- Inner arm of a SCARA robot, 350 mm from shoulder to elbow axis. Height 0 is the shoulder gear's output face.
- Shoulder gear, below: nose 80 mm, eight M10 threads on a 55 mm circle and one central. Its fixed body is 113 mm in diameter from −4 down, its flange 138 mm from −33 down, with 6 mm screw heads on top.
- Elbow gear, above: output face at +12, nose 50 mm, eight M6 threads on a 32 mm circle. Its 72 mm body turns from +16 up, its 93 mm flange from +30 up.
- A stop bracket hangs at −41: two M8 and two 10 mm dowels, 138 mm from the shoulder, 11.5 and 25 mm off centre. It brings 9 kN, 85 mm from the shoulder axis.
- The elbow's bumper must meet the flanks 175 mm from the elbow axis, 67 mm off centre, from +8 to +25, with 1.8 kN.
- The outer arm sweeps above +35.
- To set the elbow's zero, a 5 mm gauge pin goes up through the link into the outer arm, 50.5 mm beyond the elbow axis.
- 500 a year.

A milled link would start as a 15 kg block, so this is a sand casting in A356, heat treated and then machined. All hollows open downward and need no core. The side walls are at least 6 mm, the roof is 7 mm, and the hollows have at least 2° of draft.

A 24 mm rib crosses the link at 138 mm to take the stop bracket. The blow is 9 kN × 85 mm = 765 N m sideways; the two side walls alone, at mid-length, see about 17 MPa.

Bores of 142 and 117 mm turn 2 mm clear all round the shoulder gear, and 2 mm above its screw heads. At the elbow a 12 mm web takes the M6 screws from below, and the top is cut to +27, 3 mm under the flange.

For milling, the casting lies upside down on its shoulder boss and on an elbow pad of equal height, screwed down through both ends. Two of those screw seats leave 1.5 mm of wall at the elbow gear's pilot, which I accept.

The model, in CadQuery:

```python
"""Inner link. z = 0 is its underside, 41 mm below the brief's height 0; x runs from the shoulder axis to the elbow's."""

import math
import cadquery as cq

UP, DOWN = 1, -1
PITCH = {8: 1.25}
CLEAR = {6: 6.6, 10: 11}
HEAD_BORE = {10: 17.5}
DRILL_POINT, JIG_POINT = 140, 118
LEAD_IN = 0.5
REAM_STOCK = 0.2
SLIP = 0.02


def slope(angle):
    return math.tan(math.radians(angle))


def polar(r, angle):
    return r * math.cos(math.radians(angle)), r * math.sin(math.radians(angle))


def circle_of(pcd, count, x=0):
    return [(x + u, v) for u, v in (polar(pcd / 2, 360 * k / count) for k in range(count))]


def pairs(*points):
    """Each point and its mirror image across the middle plane."""
    return [(x, side * y) for x, y in points for side in (1, -1)]


def at_z(z, points):
    return [(x, y, z) for x, y in points]


def cutters(profile, points, way):
    """Turned tools entering at the points, from the (r, depth) corners of one."""
    tool = (
        cq.Workplane("XZ")
        .polyline([(r, way * depth) for r, depth in profile])
        .close()
        .revolve(360, (0, 0, 0), (0, 1, 0))
        .val()
    )
    return cq.Compound.makeCompound([tool.moved(cq.Location(p)) for p in points])


def through(d, points, way, depth):
    return cutters([(0, -0.5), (d / 2, -0.5), (d / 2, depth + 0.5), (0, depth + 0.5)], points, way)


def passing(size, points, way, depth, sunk=0):
    """Clearance holes, counterbored to the depth sunk."""
    if not sunk:
        return through(CLEAR[size], points, way, depth)
    r, head = CLEAR[size] / 2, HEAD_BORE[size] / 2
    return cutters(
        [(0, -0.5), (head, -0.5), (head, sunk), (r, sunk), (r, depth + 0.5), (0, depth + 0.5)], points, way
    )


def drilled(d, points, way, depth, point=DRILL_POINT):
    """Blind holes, drilled 1 past their depth."""
    r, end = d / 2, depth + 1
    return cutters([(0, -0.5), (r, -0.5), (r, end), (0, end + r / slope(point / 2))], points, way)


def finished(d, drill_d, points, way, depth, drill_depth):
    """Blind holes tapped or reamed to the depth, in a deeper drilled core."""
    r, core = d / 2, drill_d / 2
    wall = [(0, -0.5), (r, -0.5), (r, depth), (core, depth), (core, drill_depth)]
    return cutters([*wall, (0, drill_depth + core / slope(DRILL_POINT / 2))], points, way)


def tapped(size, points, way, depth):
    pitch = PITCH[size]
    return finished(size, round(size - pitch, 1), points, way, depth, depth + math.ceil(3 * pitch))


def reamed(d, points, way, depth):
    return finished(d, round(d - REAM_STOCK, 1), points, way, depth, depth + 0.6)


def recess(steps, x, z, way):
    """A stepped bore, (diameter, depth) from the face at z, with a lead-in on each step."""
    wall, last = [(0, -1), (steps[0][0] / 2 + LEAD_IN, -1)], 0
    for d, depth in steps:
        wall += [(d / 2 + LEAD_IN, last), (d / 2, last + LEAD_IN), (d / 2, depth)]
        last = depth
    return cutters([*wall, (0, last)], [(x, 0, z)], way)


def disc(d, z0, z1, x=0):
    return cq.Workplane("XY", origin=(x, 0, z0)).circle(d / 2).extrude(z1 - z0)


def belt_outline(r0, r1, span, z=0):
    """Two circles, span apart along x, and the tangents between them."""
    lean = math.degrees(math.acos((r0 - r1) / span))
    (x0, y0), (x1, y1) = polar(r0, lean), polar(r1, lean)
    return (
        cq.Workplane("XY", origin=(0, 0, z))
        .moveTo(x0, y0)
        .threePointArc((-r0, 0), (x0, -y0))
        .lineTo(span + x1, -y1)
        .threePointArc((span + r1, 0), (span + x1, y1))
        .close()
    )


INNER_ARM = 350
ZERO_PIN = 5
CAST_DRAFT, CAST_STOCK = 1.5, 2.5

SHOULDER_GEAR_H, SHOULDER_CUP_D, SHOULDER_OUT_PCD = 45, 80, 55  # size 32 unit
ELBOW_GEAR_H, ELBOW_CUP_D, ELBOW_OUT_PCD = 28, 50, 32  # size 20 unit

# The shoulder's unit is ordered with a ninth tapped hole in the middle.
SHOULDER_POINTS = circle_of(SHOULDER_OUT_PCD, 8) + [(0, 0)]

COLUMN_H = 358
STOP_DOWEL = 10
STOP_DOWEL_DEPTH = 14
SEAT_H = 26
SHOULDER_Z = COLUMN_H + SEAT_H
LINK_Z, LINK_H, LINK_R, LINK_EDGE, LINK_DRAFT = SHOULDER_Z + 4, 70, (77.5, 58.5), 4, 1.1
CAP_D, CAP_H, CAP_BLEND = (104, 95), 4, 4
POINTER_ANGLE, CAP_POINTER, SKIRT_POINTER = -70, (46, 59, 22), (77, 86.5, 14)  # the radii of each one's root and tip, and its width
SKIRT_POINTER_H = 3
LINK_WALL, LINK_ROOF, LINK_RIB_X, LINK_RIB_T, LINK_BOSS_R = 6, 7, 138, 24, (80, 56)  # the rib carries the stop dog
SHOULDER_OUT = SHOULDER_Z + SHOULDER_GEAR_H - LINK_Z
ELBOW_OUT = LINK_H + 11 - ELBOW_GEAR_H
LINK_SHOULDER_RECESS = [(142, 16), (117, SHOULDER_OUT - 3), (SHOULDER_CUP_D, SHOULDER_OUT)]
ELBOW_WEB, ELBOW_POCKET, ELBOW_SPOT = 12, 82, 48
TOOLING_PAD_D, TOOLING_R, TOOLING_SEAT_D, TOOLING_SUNK = 90, 32.5, 12, 6
ELBOW_LAND = (115, 2)  # machined with the gear's seat, it leaves 3 under the turning flange
LINK_ELBOW_RECESS = [(75, LINK_H - ELBOW_LAND[1] - ELBOW_OUT - 3), (ELBOW_CUP_D, LINK_H - ELBOW_LAND[1] - ELBOW_OUT)]
ELBOW_ZERO_R, ELBOW_ZERO_DEPTH = 50.5, 12
DOG_BOLTS, DOG_DOWELS = pairs((LINK_RIB_X, 11.5)), pairs((LINK_RIB_X, 25))
TOOLING_POINTS = at_z(LINK_H + CAP_H, pairs((INNER_ARM, TOOLING_R)))

LINK_SHOULDER_BOLTS = passing(10, at_z(LINK_H + CAP_H, SHOULDER_POINTS), DOWN, LINK_H + CAP_H - SHOULDER_OUT, sunk=12)
LINK_ELBOW_BOLTS = passing(6, at_z(ELBOW_OUT - ELBOW_WEB, circle_of(ELBOW_OUT_PCD, 8, x=INNER_ARM)), UP, ELBOW_WEB)
LINK_STOP_TAPS = tapped(8, at_z(0, DOG_BOLTS), UP, 19)
LINK_STOP_DOWELS = reamed(STOP_DOWEL + SLIP, at_z(0, DOG_DOWELS), UP, STOP_DOWEL_DEPTH + 1)
LINK_ZERO_HOLE = through(ZERO_PIN, [(INNER_ARM + ELBOW_ZERO_R, 0, LINK_H - ELBOW_LAND[1])], DOWN, ELBOW_ZERO_DEPTH + 2)
LINK_ZERO_WAY = drilled(8, [(INNER_ARM + ELBOW_ZERO_R, 0, 0)], UP, LINK_H - ELBOW_LAND[1] - ELBOW_ZERO_DEPTH - 2)
LINK_TOOLING_HOLES = passing(6, TOOLING_POINTS, DOWN, LINK_H + CAP_H - ELBOW_OUT + ELBOW_WEB + 2)
LINK_TOOLING_SEATS = [
    drilled(TOOLING_SEAT_D, TOOLING_POINTS, DOWN, LINK_H + CAP_H - ELBOW_OUT + 2, JIG_POINT),
    drilled(TOOLING_SEAT_D, at_z(SHOULDER_OUT - 6, SHOULDER_POINTS[2:7:4]), UP, 6 + TOOLING_SUNK, JIG_POINT),
]
LINK_PLUG_HOLE = through(10, [(203, 0, LINK_H)], DOWN, LINK_ROOF)


def link_pockets():
    """The outlines of the two hollows between the bosses, at the casting's underside."""
    return (
        cq.Sketch()
        .face(belt_outline(LINK_R[0] - LINK_WALL, LINK_R[1] - LINK_WALL, INNER_ARM).val())
        .push([(0, 0)])
        .circle(LINK_BOSS_R[0], mode="s")
        .reset()
        .push([(INNER_ARM, 0)])
        .circle(LINK_BOSS_R[1], mode="s")
        .reset()
        .push([(LINK_RIB_X, 0)])
        .rect(LINK_RIB_T, 4 * LINK_R[0], mode="s")
        .reset()
        .clean()
        .vertices()
        .fillet(11)
    )


def pointer(root, tip, width, z, height, taper):
    shape = (
        cq.Sketch()
        .polygon([(root, -width / 2), (tip, 0), (root, width / 2), (root, -width / 2)])
        .vertices(">X")
        .fillet(1.5)
    )
    return (
        cq.Workplane("XY", origin=(0, 0, z))
        .placeSketch(shape)
        .extrude(height, taper=taper)
        .rotate((0, 0, 0), (0, 0, 1), POINTER_ANGLE)
    )


def link_outside():
    foot, rim = (CAP_D[0] / 2, LINK_H), (CAP_D[1] / 2, LINK_H + CAP_H)
    cap = (
        cq.Sketch()
        .polygon([
            (0, LINK_H - 1), (foot[0] + CAP_BLEND, LINK_H - 1), (foot[0] + CAP_BLEND, LINK_H),
            foot, rim, (0, rim[1]), (0, LINK_H - 1),
        ])
        .vertices(cq.selectors.BoxSelector((rim[0] - 1, foot[1] - 0.5, -1), (foot[0] + 1, rim[1] + 0.5, 1)))
        .fillet(CAP_BLEND)
    )
    pad = cq.Solid.makeCone(
        TOOLING_PAD_D / 2 + 2 * CAP_H, TOOLING_PAD_D / 2, CAP_H, cq.Vector(INNER_ARM, 0, LINK_H), cq.Vector(0, 0, 1)
    )
    return (
        belt_outline(*LINK_R, INNER_ARM, -CAST_STOCK)
        .extrude(LINK_H + CAST_STOCK, taper=LINK_DRAFT)
        .faces(">Z")
        .edges()
        .fillet(LINK_EDGE)
        .union(cq.Workplane("XZ").placeSketch(cap).revolve(360, (0, 0, 0), (0, 1, 0)))
        .union(cq.Workplane(obj=pad))
        .union(pointer(*CAP_POINTER, LINK_H, CAP_H - 1, 20))
        .union(pointer(*SKIRT_POINTER, -CAST_STOCK, CAST_STOCK + SKIRT_POINTER_H, 5))
    )


def link_casting():
    low, web = -CAST_STOCK, ELBOW_OUT - ELBOW_WEB - 2
    pockets = (
        cq.Workplane("XY", origin=(0, 0, low))
        .placeSketch(link_pockets())
        .extrude(LINK_H - LINK_ROOF - low, taper=CAST_DRAFT + 0.5)
        .faces(">Z")
        .edges()
        .fillet(4)
    )
    casting = link_outside().cut(pockets)
    for x, d, depth in ((0, LINK_SHOULDER_RECESS[1][0] - 5, SHOULDER_OUT - 6), (INNER_ARM, ELBOW_POCKET, web)):
        cone = cq.Solid.makeCone(d / 2, d / 2 - 2, depth - low, cq.Vector(x, 0, low), cq.Vector(0, 0, 1))
        casting = casting.cut(cq.Workplane(obj=cone).faces(">Z").edges().fillet(4))
    return casting


link = (
    link_casting()
    .cut(cq.Workplane("XY").rect(4 * INNER_ARM, INNER_ARM).extrude(-2 * CAST_STOCK))
    .cut(recess(LINK_SHOULDER_RECESS, 0, 0, UP))
    .cut(disc(ELBOW_LAND[0], LINK_H - ELBOW_LAND[1], LINK_H + CAP_H, INNER_ARM))
    .cut(recess(LINK_ELBOW_RECESS, INNER_ARM, LINK_H - ELBOW_LAND[1], DOWN))
    .cut(disc(ELBOW_SPOT, 0, ELBOW_OUT - ELBOW_WEB, INNER_ARM))
)
for holes in (
    LINK_SHOULDER_BOLTS, LINK_ELBOW_BOLTS, LINK_STOP_TAPS, LINK_STOP_DOWELS, LINK_ZERO_WAY, LINK_ZERO_HOLE,
    LINK_TOOLING_HOLES, *LINK_TOOLING_SEATS, LINK_PLUG_HOLE,
):
    link = link.cut(holes)

result = link
```
